A balance's lever is held level by a coil of 550 turns of 0.14 mm wire, and this part carries that winding in the gap of a magnet, with a force of up to 1.2 N and 0.32 W of heat. In mm from the top of the pole plate, on its axis, the plate is 27 across and reaches down to -5, the pot round it has a bore of 36, and the winding's middle belongs at -2.5. The lever's seat lies at 6.5 above, with an M3 screw coming down through it to 2; a cover with a 26 mm opening has its underside at 4. The part moves 0.4 up and down without touching anything, its two leads must get out at the top, and 4,000 a year are needed.

The winding has to share a 4.5 mm gap with its former, so walls must be thin and run true. I turn it from aluminium 6061-T6, with bore, groove and hub in one chucking so that they are concentric. The magnet doesn't attract aluminium, and it leads the coil's heat to the lever.

The bore of 28.2 mm clears the pole plate by 0.6 mm, and the 34.8 mm rim clears the pot by the same. A 0.8 mm wall between them leaves a groove 2.5 mm deep and 6 mm high. The copper fills 550 x 0.0154 = 8.5 of its 15 mm², which leaves room for enamel and air.

A lid 1.4 mm thick closes the top, 1.3 mm above the pole plate, so 0.4 mm of travel can't bring them together. The 8 mm hub on it gives the screw 4.5 mm of thread. One 1 mm hole lets the leads out; a 2 mm hole takes a pin that holds the former while the screw is tightened.

CAD program (CadQuery, mm):

```python
"""Coil former, hub up. Its origin is on its axis at its lower end, 6.3 below the top of the pole plate.

FORMER_Z and HUB_TOP are heights above the balance's bench, where the top of the pole plate is at 42.
"""

import cadquery as cq

FORMER_Z, FORMER_BORE, FORMER_WALL, FORMER_H, FORMER_LID, HUB_D, HUB_TOP = 35.7, 28.2, 0.8, 9, 1.4, 8, 48.5
COIL_D = 34.8
COIL_H = 6
LEAD_X = -16
FORMER_HOLES = [(LEAD_X, 1), (9, 2)]  # for the leads, and for a pin that holds it while its screw is tightened


def turned(*points):
    """A solid of revolution about z, from (radius, z) points."""
    return cq.Workplane("XZ").polyline(points).close().revolve(360, (0, 0, 0), (0, 1, 0))


bore, core, rim, top = FORMER_BORE / 2, FORMER_BORE / 2 + FORMER_WALL, COIL_D / 2, HUB_TOP - FORMER_Z
former = turned((bore, 0), (rim, 0), (rim, FORMER_WALL), (core, FORMER_WALL), (core, FORMER_WALL + COIL_H), (rim, FORMER_WALL + COIL_H), (rim, FORMER_H),
                (HUB_D / 2, FORMER_H), (HUB_D / 2, top), (1.5, top), (1.5, FORMER_H - FORMER_LID), (bore, FORMER_H - FORMER_LID))
for x, d in FORMER_HOLES:
    former = former.cut(cq.Workplane("XY", origin=(x, 0, FORMER_H)).circle(d / 2).extrude(-(FORMER_H - COIL_H)))

result = former
```
